- Joins the two crossed handles of a pair of punch pliers for good and lets them swing 26 degrees against each other.
- Passes through four steel cheeks, each 1.5 mm thick. From the tool's middle plane, the inner pair lies at 5.2 to 6.7 mm and the outer pair at 6.9 to 8.4 mm.
- Holes: 6 mm in three cheeks, 5 mm in the last outer one. The holes are hardened and plated.
- Two jaws pass beside it, and come within 3.3 mm of its axis when shut.
- Worst load: 4,120 N across the axis, shared by both sides.
- The joint must turn freely however firmly it is closed, with no adjustment by the user.
- Damp storage; 100,000 a year.

A shoulder rivet does this in one piece, with nothing to work loose. It is cold headed from 23MnB4 wire, which forms well and is stronger than mild steel, then zinc plated.

The shank is 5.88 mm, so it has 0.12 mm of play in the 6 mm holes and clears the jaws by 0.36 mm. The length from head to shoulder is 15.3 mm, exactly from the first outer cheek's outside to the last one's inside. The shoulder stands on that last cheek, so upsetting the 4.94 mm tail grips only this one sheet and leaves the others free.

The tail is the weakest in shear: 2,060 N on 19.2 mm² is 107 MPa. The domed head is 10.4 mm across and 1.8 mm high, and the upset end is 8 mm across. A 0.15 mm lead-in on the shoulder helps it through the holes.

The part in CadQuery (millimetres):

```python
"""Main pivot. The head's underside is z = 0, and the tail points to -z; the tool's middle plane is z = -8.4."""

import cadquery as cq

PLAY, PIN_PLAY, PIVOT_PLAY = 0.2, 0.06, 0.12  # at sliding faces; off the tail; off the shank, which runs in hardened, plated holes
PIVOT = (6, 5, 10.4, 1.8)
HEAD_RIM, SHOULDER_LEAD = 0.5, 0.15
UPSET_D, UPSET_H = 1.6, 0.35  # times the tail's hole
JAW_HALF = 5
SHEET = 1.5
CHEEK_Z = JAW_HALF + PLAY + SHEET
STEP = SHEET + PLAY
sizes = PIVOT
span = 2 * (CHEEK_Z + STEP)
play = PIVOT_PLAY

shank, tail, (head, high) = sizes[0] - play, sizes[1] - PIN_PLAY, sizes[2:]
upset, low, shoulder = UPSET_D * sizes[1], -span - UPSET_H * sizes[1], SHEET - span


def dome_radius(diameter, height):
    """Radius of the sphere whose cap has this diameter and height."""
    return ((diameter / 2) ** 2 + height**2) / (2 * height)


rivet = (
    cq.Workplane("XZ")
    .moveTo(0, high)
    .radiusArc((head / 2, HEAD_RIM), dome_radius(head, high - HEAD_RIM))
    .lineTo(head / 2, 0)
    .lineTo(shank / 2, 0)
    .lineTo(shank / 2, shoulder + 2 * SHOULDER_LEAD)
    .lineTo(shank / 2 - SHOULDER_LEAD, shoulder)
    .lineTo(tail / 2, shoulder)
    .lineTo(tail / 2, -span)
    .lineTo(upset / 2, -span)
    .lineTo(upset / 2, -span - HEAD_RIM)
    .radiusArc((0, low), dome_radius(upset, -span - HEAD_RIM - low))
    .close()
    .revolve(360, (0, 0, 0), (0, 1, 0))
)

result = rivet
```
